A bat-like sonar head on a research drone needs a right ear that gathers ultrasound from ahead and carries a microphone, 7.7 mm across and 13 mm long, with its lead leaving below. Two a year, and people will want to pull it out and try other shapes.

Take the middle of the ear's front rim as origin, z toward the tip and y backward. The head has a 12 mm round socket parallel to z at y = 6.5, with its floor at z = -33.3 and its slanted mouth around z = -20. The mouth flares at 20° a side to over 13 mm, so that an O-ring can enter without being cut. The skull's curved surface rises round the socket, and the ear should sit close to it without touching. Knocks of 10 N, at worst on the tip, must not break it. A bought O-ring, 9.5 mm inside and 1.5 mm thick, is available.

Shapes will change, so the ear is a quick ABS print. It is half of a hollow egg, 30 mm wide with its tip 39 mm above the origin and a 2 mm wall, open to the front. Shallow ribs at 4 mm pitch line the inside, and a small flap stands at the foot of the opening.

A peg 11.7 mm across goes about 13 mm into the socket. Printed plastic alone gives an unreliable fit, so the O-ring does the holding: its 9.6 mm groove leaves 1.2 mm for a 1.5 mm ring, a 20% squeeze.

The microphone sits in an 8 mm bore in the peg. The groove lies below that bore, where only the 4 mm lead hole runs, so 2.8 mm of wall remains. The ear prints on its flat rim, with the layers along the peg. A 10 N knock at the tip, 59 mm above the socket's mouth, bends the peg to about 5 MPa. The underside follows the skull at 0.3 mm.

The model, in CadQuery:

```python
"""Right ear."""

from math import cos, radians, sin, sqrt
import cadquery as cq

PLAY = 0.3
SKULL = ((-8, 7, 11, 6), (-12, 11, 15, 8), (-17, 19, 22, 11), (-26, 26, 29, 14), (-37, 29, 33, 15), (-45, 28, 32, 15))
EAR_AT, EAR_LEAN, EAR_L, EAR_R, EAR_WALL, EAR_RIB = (30, -37, 37), 27, 39, 15, 2, 4
PEG_D, PEG_Y, PEG_TOP, PEG_END = 12, 6.5, -15, -33
RING_GROOVE = (9.6, 2)
RING_AT = PEG_END + 2.8
MICROPHONE = (7.7, 13)


def flesh(rows, grow=0):
    """A smooth body along Y through egg-shaped sections."""
    sections = []
    for y, half, above, below in rows:
        ring = [((half + grow) * sin(radians(a)), y, -((below if cos(radians(a)) > 0 else above) + grow) * cos(radians(a))) for a in range(0, 360, 15)]
        edge = cq.Edge.makeSpline([cq.Vector(*p) for p in ring], periodic=True, parameters=list(range(len(ring) + 1)))
        sections.append(cq.Wire.assembleEdges([edge]))
    return cq.Solid.makeLoft(sections)


def ear_seat(side):
    """Origin at the middle of the ear's rim, Z toward its tip."""
    return cq.Location((side * EAR_AT[0], EAR_AT[1], EAR_AT[2]), (0, side * EAR_LEAN, 0))


def make_left_ear():
    def bore(z):
        return (EAR_R - EAR_WALL) * sqrt(1 - (z / (EAR_L - EAR_WALL)) ** 2)

    floor = PEG_TOP - 4
    creases = [(bore(z), z) for z in range(floor, EAR_L - 4, EAR_RIB)]
    skull = flesh(SKULL, PLAY).moved(ear_seat(1).inverse)

    profile = (
        cq.Workplane("XZ")
        .moveTo(0, -EAR_L)
        .ellipseArc(EAR_R, EAR_L, -90, 90)
        .lineTo(0, EAR_L - EAR_WALL - 0.5)
        .lineTo(*creases[-1])
    )
    for crease in reversed(creases[:-1]):
        profile = profile.sagittaArc(crease, -0.45)  # ribs
    ear = profile.lineTo(0, floor).close().revolve(180, (0, 0, 0), (0, 1, 0))

    tragus = (
        cq.Workplane("XZ")
        .polyline([(-12.5, -20), (-2, -20), (-3.5, -11), (-8, -2), (-10.5, -9), (-13.5, -10)])
        .close()
        .extrude(-2)
    )
    below = cq.Workplane("XY").workplane(offset=floor - 4).rect(100, 100).extrude(-50)
    ear = ear.union(tragus).cut(skull).cut(below)

    peg_top = cq.Plane(origin=(0, PEG_Y, PEG_TOP), xDir=(0, 1, 0), normal=(0, 0, 1))
    peg = (
        cq.Workplane(peg_top)
        .circle((PEG_D - PLAY) / 2)
        .extrude(PEG_END - PEG_TOP)
        .faces("<Z")
        .edges()
        .chamfer(0.6)
    )
    microphone = cq.Workplane(peg_top).circle((MICROPHONE[0] + PLAY) / 2).extrude(-MICROPHONE[1])
    cable = cq.Workplane(peg_top).circle(2).extrude(-20)
    groove = (
        cq.Workplane("XY", origin=(0, PEG_Y, RING_AT))
        .circle(PEG_D / 2)
        .circle(RING_GROOVE[0] / 2)
        .extrude(RING_GROOVE[1] / 2, both=True)
    )
    return ear.union(peg).cut(microphone).cut(cable).cut(groove)


left = make_left_ear()
result = left.mirror("YZ")
```
